The nose camera of a small drone sits between two upright 3 mm cheek plates, in soft inserts. On the left cheek, one part must hold the insert in and also fasten the cheek down to the guard plate below. 300 a year.

Datum: the cheek's centre on its inner face; x rearward, y up, depth toward the camera.
- Cheek: M2 threads at (0, 13) and (0, −11).
- Insert: a flange 1.2 mm thick lies on the cheek, shaped as two overlapping lobes of 9.5 mm radius centred at (±4, 1). It must be pinched by about 0.2 mm. A neck with lobes of 7.7 mm radius goes on toward the camera.
- Guard plate: upper face at y = −17. A 2.2 mm tapping screw comes up through it at x = 8.5, depth 2.7, and enters 6.5 mm.
- The camera's side is at depth 5.5.
- Knocks of 9 g on a 10 g camera; the cheek's own hook and tab take knocks on its edge.

Two jobs at right angles meet here: a thin frame against the cheek, and a block for a vertical screw. Knocks put less than 1 N on it, so shape matters more than strength. At 300 a year a sintered PA12 piece makes both without a tool, and it takes a tapping screw well.

The frame is 2 mm thick. Its window clears the insert's neck by 0.3 mm all round. A recess 1.0 mm deep takes the 1.2 mm flange, which gives the 0.2 mm pinch and leaves a 1 mm lip over it. Ears above and below carry the two M2 screws into the cheek.

At the foot stands a boss 7 mm long, 7.5 mm high and 5.4 mm deep, just inside the room beside the camera. Its 1.7 mm pilot hole runs the full height, 1 mm further than the screw. The boss ends level with the guard's upper face, so the screw pulls it firmly down there.

The model, in build123d:

```python
"""Left keeper, about the centre of the cheek's inner face; x rearward, y up, and depth toward the camera is -z. The cheek is called the disc here."""

from math import acos, cos, degrees, radians, sin, tan
from build123d import *

PLATE_T = 3  # top plate, guards and camera discs
Z_GUARD = 5
Z_GUARD_TOP = Z_GUARD + PLATE_T
M2_HOLE = 2.2
TAPPING_PILOT = 1.7
SQUEEZE = 0.2  # of a soft floor or flange as it is screwed down
SLIP = 0.3  # play of a print or moulding on what it fits
DISC_X = -86
DISC_Z = 25
DISC_Y = 15.5
NOSE_SCREW, NOSE_BOSS = (-77.5, 12.8), (7, 7.5)  # draws a keeper, and with it the disc, down on the guard; the boss's length and height
LOBE_R, LOBE_X, LOBE_Z = 8.3, 4, 1  # the insert's two lobes, from the disc's centre
INSERT_SCREW_Z, KEEPER_T = 12, 2
FLANGE_W, FLANGE_T, SHOULDER = 1.2, 1.2, 0.6  # the keeper pinches its flange on the disc; it steps in toward the camera
UP = (Align.CENTER, Align.CENTER, Align.MIN)
SIDES = (-1, 1)
INSERT_SCREWS = [(0, LOBE_Z + s * INSERT_SCREW_Z) for s in SIDES]


def polar(r, angle):
    return r * cos(radians(angle)), r * sin(radians(angle))


def rounded(corners):
    """A face from corners (x, y) or (x, y, radius)."""
    points = [Vector(c[0], c[1]) for c in corners]
    turns = []
    for k, c in enumerate(corners):
        p, r = points[k], c[2] if len(c) > 2 else 0
        a, b = (points[k - 1] - p).normalized(), (points[(k + 1) % len(points)] - p).normalized()
        half = acos(a.dot(b)) / 2
        turns.append((p + a * (r / tan(half)), p + (a + b).normalized() * (r / sin(half) - r), p + b * (r / tan(half))) if r else (p,))
    edges = []
    for turn, following in zip(turns, turns[1:] + turns[:1]):
        edges += [Edge.make_three_point_arc(*turn)] if len(turn) > 1 else []
        edges += [Edge.make_line(turn[-1], following[0])] if (turn[-1] - following[0]).length > 1e-6 else []
    face = Face(Wire(edges))
    return face if face.normal_at().Z > 0 else -face


def flipped(corners, sx=1, sy=1):
    return [(sx * c[0], sy * c[1], *c[2:]) for c in corners]


def both_sides(half):
    return half + flipped(half, sy=-1)[::-1]


def span(x, y, r=0):
    """A rectangle between two x and two y."""
    return rounded([(x[0], y[0], r), (x[1], y[0], r), (x[1], y[1], r), (x[0], y[1], r)])


def lobes(grow):
    """The figure of eight in which an insert sits, about the disc's centre."""
    r, waist = LOBE_R + grow, 2.5 - grow
    turn = degrees(acos(LOBE_X / (r + waist)))
    x, z = polar(r, turn)
    x, neck = LOBE_X - x, (r + waist) * sin(radians(turn)) - waist
    with BuildSketch() as eight:
        with BuildLine():
            for s in SIDES:
                ThreePointArc((s * x, LOBE_Z + z), (s * (LOBE_X + r), LOBE_Z), (s * x, LOBE_Z - z))
                ThreePointArc((-x, LOBE_Z + s * z), (0, LOBE_Z + s * neck), (x, LOBE_Z + s * z))
        make_face()
    return eight.sketch


hand = 1

wide, high, ear = LOBE_X + LOBE_R + 2.4, LOBE_R + 2.4, INSERT_SCREW_Z + 3.3
quarter = [(wide, high, 9), (3.5, high, 1.5), (3.5, ear, 3.2)]
x, inward, foot = NOSE_SCREW[0] - DISC_X, DISC_Y - NOSE_SCREW[1], Z_GUARD_TOP - DISC_Z
boss = (x - NOSE_BOSS[0] / 2, x + NOSE_BOSS[0] / 2)
with BuildPart() as keeper:
    with BuildSketch():
        with Locations((0, LOBE_Z)):
            add(rounded(both_sides(quarter + flipped(quarter, -1)[::-1])))
        add(rounded([(0, LOBE_Z), (0, foot + 4), (boss[0], foot), (boss[1], foot), (boss[1], LOBE_Z)]))
        add(lobes(SLIP - SHOULDER), mode=Mode.SUBTRACT)
    extrude(amount=-hand * KEEPER_T)
    extrude(span(boss, (foot, foot + NOSE_BOSS[1])), amount=-hand * 2 * inward)
    extrude(lobes(FLANGE_W + SLIP), amount=-hand * (FLANGE_T - SQUEEZE), mode=Mode.SUBTRACT)
    with Locations(INSERT_SCREWS):
        Hole(M2_HOLE / 2)
    with Locations(Location((x, foot, -hand * inward), (-90, 0, 0))):
        Cylinder(TAPPING_PILOT / 2, NOSE_BOSS[1], align=UP, mode=Mode.SUBTRACT)

result = keeper.part
```
